A diesel set in a steel housing hangs under a crane's beam by four M24 × 70 bolts, two at each end, and this piece passes their pull into the housing's end wall. The wall is 4 mm thick and 1,484 mm wide between the side walls. From its middle the bolts stand 430 mm to either side, 65 mm in from its inner face. A loose 6 mm roof sheet lies on top, and above it are tapped blocks 40 mm thick. The bolts come up from inside. Housing and set weigh 4.5 t, and rough ground doubles that. 200 are needed a year.

Each bolt takes 4.5 t × 9.81 × 2 / 4 = 22 kN, far too much for the edge of a 4 mm wall. A thick strip along the wall's top spreads it over the whole width. I cut it from 25 mm S355 plate, 1,484 mm long so that it fits between the side walls and is welded to them as well as to the end wall.

It is 130 mm wide, which puts the bolts on its middle line with room for their heads. The strip bends from the wall to the bolt: 22 kN × 65 mm = 1.43 kN m. If 150 mm of its length works at each bolt, that is 92 MPa.

The two 26 mm holes leave 2 mm for finding the threads. Through 25 mm of strip and 6 mm of roof, a 70 mm bolt still reaches 39 mm into the 40 mm block.

The model, in CadQuery:

```python
"""Generator lintel. Tops an end wall, and takes two hanger bolts."""

import cadquery as cq


def row_of(pitch, count):
    """Places evenly spaced about 0."""
    return [pitch * (k - (count - 1) / 2) for k in range(count)]


def grid_of(pitch_x, pitch_y, count_x=2, count_y=2):
    return [(x, y) for x in row_of(pitch_x, count_x) for y in row_of(pitch_y, count_y)]


CLEAR = {3: 3.2, 6: 6.6, 8: 9, 12: 13.5, 16: 17.5, 20: 22, 24: 26, 48: 49}
FLANGE_T = 25
GEN_W = 1500
GEN_L = 4100
GEN_WALL_T = 4
DOOR_FRAME_T = 8
LINTEL_W = 130
GEN_HANGERS = grid_of(860, GEN_L - 2 * GEN_WALL_T - LINTEL_W)

result = (
    cq.Workplane("XY")
    .rect(GEN_W - 2 * DOOR_FRAME_T, LINTEL_W)
    .pushPoints([(x, 0) for x, y in GEN_HANGERS if y > 0])
    .circle(CLEAR[24] / 2)
    .extrude(FLANGE_T / 2, both=True)
)
```
